Behind each slotted air outlet of a drone's hull we want something that stops dust and spray but lets warm air out. It goes into a shallow frame on the back of the outlet panel, 86.4 x 31.4 mm inside and 2 mm deep, and is glued to the panel's back between five slots of 6 x 27 mm on a 19 mm pitch. Only a small fan and natural draught move the air, so it mustn't choke the flow. Behind the frame the hull is open for at least 5 mm. Each aircraft has four, which makes 1200 a year, and they should be cheap enough to throw away at service.

Open-cell foam passes air at low pressure and catches dust and drops in its depth, where a fine mesh would clog on its surface. It comes in sheet, and a die cuts the outline in one stroke, which suits a throwaway piece.

The mat is 85 x 30 mm, 0.7 mm short of the frame on every side. It drops in without folding and still covers all five slots, which span 82 x 27 mm. The corners are rounded to 2 mm.

At 3 mm it stands 1 mm out of the frame, so tweezers can grip its edge and peel it off at service; the room behind it is too narrow for fingers. The glue goes on the bars between the slots; glue over a slot would close it. How much flow the foam costs has to be measured.

CAD program (build123d, mm):

```python
"""Slot filter."""

from build123d import *

VENT_WINDOW = (90, 35)
GRILLE_WINDOW = (56, 46)
FILTER_T = 3
FILTER_RADIUS = 2
FILTER_INSET = 2.5


def pad(size, radius, at=(0, 0), grow=0, on=Plane.XY):
    """A rectangle with round corners, grown all round."""
    with BuildSketch(on) as outline:
        with Locations(at):
            RectangleRounded(size[0] + 2 * grow, size[1] + 2 * grow, radius + grow)
    return outline.sketch


SLOT_FILTER, GRILLE_FILTER = ([size - 2 * FILTER_INSET for size in window] for window in (VENT_WINDOW, GRILLE_WINDOW))
size = SLOT_FILTER

with BuildPart() as mat:
    extrude(pad(size, FILTER_RADIUS), amount=FILTER_T)

result = mat.part
```
